- Backbone of a bench microscope, 7.5 kg at most in all; also the carrying grip. 3,000 a year.
- Datum, mm: bench z 0, optical axis x = y = 0, x backward.
- Lamp, from below: 44.4 barrel, 61 flange against z 45, three M3 at radius 26.5.
- Focus guide: against x 120; M4 at y ±10, z 100 and 168.
- Pressed focus bushes: 18, axis x 95, z 57, collars at y ±40.
- Stop screw: M4, vertical, x 110, above z 182.
- Nosepiece, from below: z 272.6, falling 1 in 20 backward; M3 at (-25, 0), (6, ±28.5); 3 mm dowels at (-12, ±25.5).
- Head: 72 flange on z 291.5; round 60 degree dovetail, 58 wide at z 283.5; turns, then clamps.
- Right side: rocker switch, hole 19.2 x 12.9; dimmer, 7 bush.
- Mains inside: the stand needs its own earth, a ring terminal under an M4 screw, from behind.
- Condenser's stop rod: 10 mm head at (43, 16), comes down to z 55.5.
- Bottom and back covers follow this part.
- Forced focusing: 150 N along the guide.
- Cupboard depth: 400, of which up to 176 lies before the axis.

So many seats on one hollow body, 3,000 times a year, point to die casting in aluminium A380. Walls are 3.2 mm. The body is open behind and below so that the cores can draw, and the covers close it there.

The 54 mm facings round the focus bushes reach down to z 30 and forward to x 68, and would mill plain 3.2 mm sides down to 1.1 mm there. So the bosses inside start at z 28 and x 66.5, which leaves over 5 mm behind the facings; above the bosses, from z 72, the sides keep at least 2.9 mm.

The seats for guide, nosepiece and head are cast with 0.5 mm of stock and milled, since they place the optics. The nosepiece seat is open at both sides, so a 20 mm cutter can pass through. Two inner lugs and a clamp screw opposite hold the head's dovetail; slackened, it turns.

A handle behind the back would use up cupboard depth, so the grip is a 68 mm wide opening through the arch, before lining. The arch flares into two legs for a wide stance. Switch and dimmer sit in a flat recess in the right leg, its wall thinned to 2.6 mm for snap and nut.

The model, in build123d:

```python
"""Stand."""

from functools import cache
from math import atan2, cos, degrees, radians, sin, tan
from build123d import *

UP = (0, 0, 1)
DOWN = (0, 0, -1)
FRONT = (-1, 0, 0)
LEFT = (0, 1, 0)
SIDES = (1, -1)
COARSE = {2: 0.4, 2.5: 0.45, 3: 0.5, 4: 0.7, 5: 0.8, 6: 1}  # ISO metric pitches
CLEAR = {2: 2.4, 2.5: 2.9, 3: 3.4, 4: 4.5, 5: 5.5}
FLANK = tan(radians(30))


class Drilled:
    """A hole. With a pitch it is tapped; sink is the diameter of a 90 degree countersink."""
    def __init__(self, at, along, d, depth, pitch=0, blind=False, sink=0, ream=False):
        self.at, self.along, self.d, self.depth = at, along, d, depth
        self.pitch, self.blind, self.sink, self.ream = pitch, blind, sink, ream

    def _replace(self, at=None, along=None, depth=None):
        """The same hole at another place, along another way or to another depth."""
        return Drilled(at or self.at, along or self.along, self.d, depth or self.depth, self.pitch, self.blind, self.sink, self.ream)


def polar(r, angle):
    return r * cos(radians(angle)), r * sin(radians(angle))


def both(half):
    """A closed outline from the half with a positive second coordinate."""
    return [*half, *((u, -v, *r) for u, v, *r in reversed(half))]


def outline(points):
    """A face through corners (u, v) or (u, v, radius)."""
    face = Face(Wire.make_polygon([p[:2] for p in points]))
    for u, v, *radius in points:
        if radius:
            face = face.fillet_2d(radius[0], [face.vertices().sort_by_distance((u, v, 0))[0]])
    return face if face.normal_at().Z > 0 else -face


def prism(points, axis, a, b):
    """An outline in the two other axes, extruded from a to b along "x", "y" or "z"."""
    plane = {"x": Plane.YZ.offset(a), "y": Plane.XZ.offset(-b), "z": Plane.XY.offset(a)}[axis]
    return Solid.extrude(plane * outline(points), plane.z_dir * (b - a))


def block(x0, x1, y0, y1, z0, z1):
    return Solid.make_box(abs(x1 - x0), abs(y1 - y0), abs(z1 - z0), Plane((min(x0, x1), min(y0, y1), min(z0, z1))))


def taper(plane, start, end, length):
    """A drafted body from one outline to another."""
    return Solid.make_loft([(p * outline(o)).outer_wire() for p, o in ((plane, start), (plane.offset(length), end))], True)


def rod(at, along, d, length, end_d=None):
    plane = Plane(at, z_dir=along)
    return Solid.make_cylinder(d / 2, length, plane) if end_d is None else Solid.make_cone(d / 2, end_d / 2, length, plane)


def slot_edge(a, b, width):
    return Edge.make_line(a, b).offset_2d(width / 2)


def slot(a, b, width, z0, z1):
    return Solid.extrude(Pos(0, 0, z0) * Face(slot_edge(a, b, width)), (0, 0, z1 - z0))


def rib(at, z0, z1, half, reach):
    """A drafted rib from a given place out to the wall."""
    r, angle = Vector(at).length, degrees(atan2(at[1], at[0]))
    ends = [both([(r - g, g, g / 2), (reach, g)]) for g in half]
    return taper(Plane.XY.offset(z0), *ends, z1 - z0).rotate(Axis.Z, angle)


def spun(points):
    """A solid of revolution about z from a closed (diameter, z) section."""
    return Solid.revolve(Plane.XZ * outline([(d / 2, *rest) for d, *rest in points]), 360, Axis.Z)


def cut(*tools):
    add(list(tools), mode=Mode.SUBTRACT)


def drill(holes):
    """Cuts holes in the piece that is being built; blind ones end in the drill's point."""
    tools = []
    for h in holes:
        core, deep = h.d - h.pitch, h.depth + 2 * h.pitch
        mouth = [(h.sink, -1), (h.sink, 0), (h.d, (h.sink - h.d) / 2)] if h.sink else [(h.d, -1)]
        end = [(core, h.depth), (core, deep)] * bool(h.pitch) + [(0, deep + 0.3 * core)] if h.blind else [(0, h.depth)]
        tools.append(Plane(h.at, z_dir=h.along).location * spun([(0, -1), *mouth, (h.d, h.depth), *end]))
    if tools:
        cut(*tools)


def passing(places, along, m, depth, sunk=False):
    """Clearance holes for M screws, countersunk for ISO 10642 if sunk."""
    return [Drilled(tuple(at), tuple(along), CLEAR[m], depth, sink=round(2.24 * m + 0.05, 1) * sunk) for at in places]


def tapped(holes, m, depth, blind=True):
    """The threads that the screws of these clearance holes go into."""
    return [Drilled(tuple(Vector(h.at) + Vector(h.along) * h.depth), h.along, m, depth, COARSE[m], blind) for h in holes]


def moved(holes, place):
    return [h._replace(at=tuple((place * Pos(h.at)).position), along=tuple((place * Pos(h.along)).position - place.position)) for h in holes]


RIM, WALL, FLOOR, SHEET, ARM_TOP = 3, 3.2, 7, 2, 292  # FLOOR: top of the bottom plate
NOSE_X, COLUMN_X, COLUMN_TOP, RECESS_X, RECESS_WALL = -64, 104, 191, 121, 5.5
BACK_FOOT, BACK_CORNER, BACK_R, ARM_R, ROOF_END = 194, 170, 118, 40, 70
TRUNK = [(-70, RIM), (-70, 21.5), (-22, 47, 40), (61, 62, 5), (72, 86, 30), (86, 112, 10), (COLUMN_X, 122, 14),
         (COLUMN_X, COLUMN_TOP, 4), (150, COLUMN_TOP + 1), (150, RIM)]
ARCH = [(144, 17, -10), (140.5, 15, 50), (137, 13, 105), (133, 11, 155), (126, 9, 195), (115, 7, 221),
        (98, 6, 243), (76, 5, 260.5), (52, 4.5, 269.5), (25, 4.5, 272.5), (-10, 4.5, 274), (-45, 4.5, 275.5)]  # its front: x, edge radius, z
OPENING_Y, OPENING_Z = 34, (COLUMN_TOP + 0.7, 267)  # the carrying opening
SEAT_D, SEAT_Z, TRAY_Z = 67, 282, 277  # well for the head's round dovetail
DOVETAIL_D, DOVETAIL_Z, SEAT_FACE_D, LUG_R, LUG_ANGLES = 58, 283.5, 82, 27.5, (45, 135)  # it hooks under two lugs opposite the clamp screw
UNDERCUT_D = DOVETAIL_D + 2 * (DOVETAIL_Z - SEAT_Z) * FLANK
NOSE_SEAT = Plane((0, 0, 272.6), x_dir=(1, 0, -0.05), z_dir=(0.05, 0, 1))
NOSE_CUT, NOSE_CUTTER = (-55, 51), 20  # the nosepiece's seat is milled from the side
LAMP_PAD, LAMP_SEAT, LAMP_HOLE = 51.5, 45, 44.6
VENTS, VENT_SIZE = (39, 46, 53), (3, 46)
ROD_AT, ROD_WELL = (43, 16), 11.6  # the condenser's stop rod; fully lowered, its head dips into a hole beside the vents
FOCUS_X, FOCUS_Z, BUSH_D, BUSH_Y, BUSH_FACE_D = 95, 57, 18, 40, 54
PANEL = Plane((172, -72.8, 86), x_dir=(1, -0.23, 0), z_dir=(-0.23, -1, 0.185))
PANEL_WALL, PANEL_H, SWITCH_HOLE = 2.6, 62, both([(-9.6, 6.45, 1.25), (9.6, 6.45, 1.25)])
SWITCH, DIMMER = PANEL.location * Pos(-3, 13.5), PANEL.location * Pos(-0.5, -18.5)
COVER_GAP, COVER_WALL = 0.3, 2.5
LEDGES = ((FLOOR, 76, 83), (156, 44, 51))  # underside, inner edge, screw
FEET = [(x, s * y) for x, y in ((-47, 26), (178.5, 82.5)) for s in SIDES]
STOCK = 0.5  # on cast faces that are machined
BACK_WAY = Vector(RIM - ARM_TOP, 0, BACK_CORNER - BACK_FOOT).normalized()
back_x = lambda z, depth=0.0: BACK_FOOT + (BACK_CORNER - BACK_FOOT) * (z - RIM) / (ARM_TOP - RIM) + depth / BACK_WAY.X
COVER_HOLES = passing([(back_x(z + 3.5, COVER_GAP), s * y, z + 3.5) for z, _, y in LEDGES for s in SIDES], BACK_WAY, 3, COVER_WALL)
FOOT_HOLES = passing([(x, y, FLOOR - SHEET) for x, y in FEET], UP, 3, SHEET)
BASE_HOLES = passing([(x, s * y, FLOOR - SHEET) for x, y in ((-30, 26), (168, 80.5)) for s in SIDES], UP, 3, SHEET)
BOND_HOLE, BOND_RIB = Drilled((170, 71, 44), FRONT, 4, 8.5, COARSE[4], True), 8  # the stand's own earth; a serrated washer under the lug cuts through the paint
LAMP_HOLES = passing([(*polar(26.5, a), LAMP_SEAT - 2.5) for a in (0, 120, 240)], UP, 3, 2.5)
tray_t = lambda x: TRAY_Z - NOSE_SEAT.origin.Z + 0.05 * x
NOSE_HOLES = [Drilled((x, y, TRAY_Z), DOWN, CLEAR[3], tray_t(x)) for x, y in ((-25, 0), (6, 28.5), (6, -28.5))]
NOSE_PINS = [Drilled((-12, s * 25.5, TRAY_Z), DOWN, 3.02, tray_t(-12), ream=True) for s in SIDES]  # dowels put the nosepiece on the axis
GUIDE_BACK, GUIDE_PADS, GUIDE_PAD = 120, (100, 168), (26, 6)  # two milled pads carry the focus guide
GUIDE_HOLES = passing([(RECESS_X + RECESS_WALL, s * 10, z) for z in GUIDE_PADS for s in SIDES], FRONT, 4, RECESS_X + RECESS_WALL - GUIDE_BACK)
STOP_HOLE = Drilled((110, 0, COLUMN_TOP + 0.2), DOWN, 4, 9, COARSE[4])
CLAMP_HOLE = Drilled((0, -38.5, 287), LEFT, 4, 7, COARSE[4])
BUSH_HOLE = Drilled((FOCUS_X, -BUSH_Y, FOCUS_Z), LEFT, BUSH_D, 2 * BUSH_Y, ream=True)
STAND_HOLES = [STOP_HOLE, CLAMP_HOLE, BUSH_HOLE, Drilled((0, 0, TRAY_Z), DOWN, 24, 6), *(h._replace(depth=h.depth + 1.5) for h in NOSE_HOLES + NOSE_PINS),
               *GUIDE_HOLES, *tapped(LAMP_HOLES, 3, 4.3), *tapped(COVER_HOLES, 3, 6.5),
               *tapped(FOOT_HOLES[:2] + BASE_HOLES[:2], 3, 7.5), *tapped(FOOT_HOLES[2:] + BASE_HOLES[2:], 3, 8, False), BOND_HOLE,
               *moved([Drilled((0, 0, 0), DOWN, 7.2, PANEL_WALL)], DIMMER)]


def side_y(x, z):
    """Half width of base and column."""
    return 42 + 0.012 * x - 0.035 * z


def nose_y(x, z):
    """Half width of the base above its skirt, where it narrows to the front."""
    return side_y(x, z) + 0.048 * (x - 66)


def arch_y(x, z):
    """Half width of the arch, which flares from the arm down into two legs."""
    q = x - 0.8 * z
    return 42 + 0.018 * q + max(q + 170, 0) ** 2 / 2500


def wedge(half, x0, x1, z0, z1, less=0.0, lean=0.0):
    """All between two leaning sides; lean brings top and bottom closer toward the back."""
    ends = [[(s * (half(x, z) - less), z) for s, z in ((1, a), (1, b), (-1, b), (-1, a))] for x, a, b in ((x0, z0, z1), (x1, z0 + lean, z1 - lean))]
    return taper(Plane.YZ.offset(x0), *ends, x1 - x0)


def arch_stations(count=16):
    """Places at even steps along the arch's front, each with its inward direction and edge radius."""
    line = Edge.make_spline(ARCH)
    places = [(line @ (k / count), line % (k / count)) for k in range(count + 1)]
    return [(p.X, p.Z, *tuple(Vector(t.Z, -t.X).normalized())[:2], p.Y) for p, t in places]


@cache
def arch(less=0.0):
    """The arch, less a wall on its front and sides; it runs on past the back."""
    wires = []
    for x, z, dx, dz, radius in arch_stations():
        front, rear = ((u, arch_y(x + dx * u, z + dz * u) - less) for u in (less, 64))
        plane = Plane((x, 0, z), x_dir=(dx, 0, dz), z_dir=(-dz, 0, dx))
        wires.append((plane * outline(both([(*front, radius - less), rear]))).outer_wire())
    return Solid.make_loft(wires)


def before_back(depth=0.0, low=RIM):
    """All that lies in front of the stand's curved back, by that depth."""
    top = ARM_TOP - depth
    return prism([(-90, low), (back_x(low, depth), low), (back_x(top, depth), top, BACK_R - depth), (-90, top)], "y", -130, 130)


def plan(less=0.0):
    """The base's bowed front, with draft."""
    return rod((NOSE_X + 190, 0, -10), UP, 380 - 2 * less, 310, 368 - 2 * less)


def skirt(less=0.0):
    """The faceted flare along the foot of the base."""
    ends = [both([(RIM - less, side_y(x, RIM - less) - less), (z - less / 2, side_y(x, z - less / 2) - less), (z + 9 - less, side_y(x, z) - 8 - less)])
            for x, z in ((-40, 13), (66, 42))]
    ramp = prism(both([(-40, 33 - less), (-22 + less, 43 - less), (70, 50)]), "z", -5, 60)
    return taper(Plane.YZ.offset(-40), *([(y, z) for z, y in e] for e in ends), 106) & ramp


def base_room(less=WALL):
    """The hollow of the base, open below."""
    with BuildPart() as room:
        add(prism([(-70, -5), (-70, 21.5 - 1.13 * less), (-22, 47 - 1.08 * less, 37), (67, 63 - less), (67.3, 66), (RECESS_X + 3, 66), (RECESS_X + 3, -5)], "y", -60, 60))
        for limit in (wedge(side_y, -80, 170, -10, 80, less), wedge(nose_y, -80, 170, -10, 80, less), plan(less)):
            add(limit, mode=Mode.INTERSECT)
        add(skirt(less))
    return room.part


def recess_y(x, z):
    return side_y(60, z) - 3 - 0.012 * (x - 60)


def opening(less=0.0, end=140):
    """The carrying opening; it widens to the back."""
    ends = [[(s * (OPENING_Y - less + g), z, 5 - less) for s, z in ((1, low), (1, high), (-1, high), (-1, low))]
            for g, low, high in ((g, OPENING_Z[0] + less + 1.3 - g, OPENING_Z[1] - less + g) for g in (0, 0.012 * (end - 30)))]
    return taper(Plane.YZ.offset(30), *ends, end - 30)


def panel_recess(more=0.0):
    """The flat in the right leg for switch and dimmer."""
    ends = [both([(-35, half), (40, half)]) for half in (PANEL_H / 2 + 0.6 * more, PANEL_H / 2 + more + 2.4)]
    return taper(PANEL.offset(-more), *ends, 6 + more)


def base_openings():
    """The collector's room, its hole, the vents and the hole for the stop rod, which all narrow upward."""
    left = lambda x: ROD_AT[1] - ROD_WELL / 2 - 3 if abs(x - ROD_AT[0]) < 9 else VENT_SIZE[1] / 2
    vent = lambda x, g: [(x + a * (VENT_SIZE[0] / 2 + g), y, 1) for y, ways in ((left(x) + g, SIDES), (-VENT_SIZE[1] / 2 - g, SIDES[::-1])) for a in ways]
    return [rod((0, 0, 0), UP, 66, LAMP_SEAT, 63), rod((0, 0, 40), UP, LAMP_HOLE + 0.6, 14, LAMP_HOLE), rod((*ROD_AT, 51), UP, ROD_WELL + 0.6, 11, ROD_WELL),
            *(taper(Plane.XY.offset(51), vent(x, 0.4), vent(x, 0), 11) for x in VENTS)]


@cache
def stand_casting():
    with BuildPart() as trunk:
        add(prism(TRUNK, "y", -60, 60))
        for limit in (wedge(side_y, -80, 170, 0, 200), wedge(nose_y, -80, 170, 0, 200), plan()):
            add(limit, mode=Mode.INTERSECT)
        fillet([e for e in trunk.edges() if e.center().X < -55 and abs(e.tangent_at(0.5).Z) > 0.9], 6)
        flat = lambda e: e.bounding_box().size.Y > 2 * abs(e.center().Y) + 60 and e.center().X > -50
        fillet([e for e in trunk.edges() if e.bounding_box().min.Z > 20 and e.center().X < 149 and not flat(e) and abs(e.center().X - 66) > 1e-3], 2.5)
        add(skirt())
        above_pad = lambda d: rod((0, 0, LAMP_PAD + 0.5), (-0.015, 0, 1), d, 10)
        mound = (rod((0, 0, 33), UP, 92, 19, 61) & block(-50, 0, -33, 33, 0, 60)).solid()
        add(mound.fuse(Solid.extrude(mound.faces().sort_by(Axis.X)[-1], (10, 0, 0))) - above_pad(70))
        cut(above_pad(60.6))
    with BuildPart() as under:
        add(base_room())
        cut(taper(Plane.XY.offset(LAMP_SEAT), *(both([(-70, 45), (5 + g, 45), (33 + g, 14)]) for g in (0, 1.2)), 20))  # the collector's seat
        add(base_openings())
        for x, y, _ in (h.at for h in FOOT_HOLES[:2] + BASE_HOLES[:2]):
            ends = [[(x - g, y * (0.95 - g / 26)), (x + g, y * (0.95 - g / 26)), (x + g, y * 2), (x - g, y * 2)] for g in (3, 3.7)]
            cut(taper(Plane.XY.offset(FLOOR), *ends, 34))
        add(wedge(side_y, RECESS_X + 1, 165, 0, 66, WALL))
        add(wedge(side_y, RECESS_X + RECESS_WALL, 165, 60, COLUMN_TOP - 3, WALL, -1))
        add(wedge(recess_y, 50, RECESS_X, 62, 184, 0, 1))
        cut(block(66.5, RECESS_X + 2, -50, 50, 28, 72) - wedge(lambda x, z: 36.5 - 0.015 * (x + z), 60, 130, 20, 80))  # bosses for the bushes; they also back the milled facings
    with BuildPart() as behind:
        add(arch(WALL))
        cut(prism([(-50, 287.5), (ROOF_END, 289), (ROOF_END, 350), (-50, 350)], "y", -60, 60), block(-50, 22, -60, 60, 260, 300), rod((0, 0, 260), UP, SEAT_D + 6, 40))
        cut(panel_recess(PANEL_WALL), prism([(0, 250), (72, 250), (72, OPENING_Z[1] + 2.8), (0, OPENING_Z[1] + 3.8)], "y", -60, 60))  # a bead over the opening
        for z, inner, _ in LEDGES:
            for s in SIDES:
                ends = [[(s * (inner - g), z - g * (z > FLOOR)), (s * 110, z - g * (z > FLOOR)), (s * 110, z + 6.2 + g), (s * (inner - g), z + 6.2 + g)] for g in (0.8, 0)]
                cut(taper(Plane.YZ.offset(130), *ends, 65) & before_back(COVER_GAP + COVER_WALL))
        x, y, z = BOND_HOLE.at
        cut(taper(Plane.YZ.offset(130), *([(y - g - 1, z - g), (110, z - g), (110, z + g), (y - g - 1, z + g)] for g in (BOND_RIB / 2 + 0.6, BOND_RIB / 2)), x - 130))
    with BuildPart() as stand:
        add(arch())
        add(before_back(), mode=Mode.INTERSECT)
        cut(block(-60, 0, -60, 60, 260, 300) - rod((0, 0, 250), UP, 2 * ARM_R, 60))
        add(NOSE_SEAT.location * prism(both([(-35, 32, 31), (54, 32)]), "z", -STOCK, 2.5))
        add(trunk.part)
        cut(behind.part, under.part)
        cut(opening(), panel_recess(), rod((0, 0, TRAY_Z), UP, SEAT_D - 1.6, 16, SEAT_D - 0.6))
        add([rib(polar(LUG_R + 4, a), TRAY_Z - 0.5, ARM_TOP, (4.3, 4), SEAT_D / 2 + 0.5) for a in LUG_ANGLES])
        add([block(GUIDE_BACK - STOCK, RECESS_X + 1, -GUIDE_PAD[0], GUIDE_PAD[0], z - GUIDE_PAD[1], z + GUIDE_PAD[1]) for z in GUIDE_PADS])
    return stand.part


with BuildPart() as stand:
    add(stand_casting())
    cut(rod((0, 0, ARM_TOP - STOCK), UP, SEAT_FACE_D, 2), rod((0, 0, SEAT_Z), UP, UNDERCUT_D, 6, UNDERCUT_D - 12 * FLANK))
    cut(NOSE_SEAT.location * Rot(90, 0, 0) * slot(*((x, -NOSE_CUTTER / 2) for x in NOSE_CUT), NOSE_CUTTER, -45, 45))
    cut(block(GUIDE_BACK - 1, GUIDE_BACK, -30, 30, GUIDE_PADS[0] - 10, GUIDE_PADS[1] + 10), *(rod((FOCUS_X, s * BUSH_Y, FOCUS_Z), (0, s, 0), BUSH_FACE_D, 5) for s in SIDES))
    cut(SWITCH * prism(SWITCH_HOLE, "z", -PANEL_WALL, 0))
    drill(STAND_HOLES)

result = stand.part
```
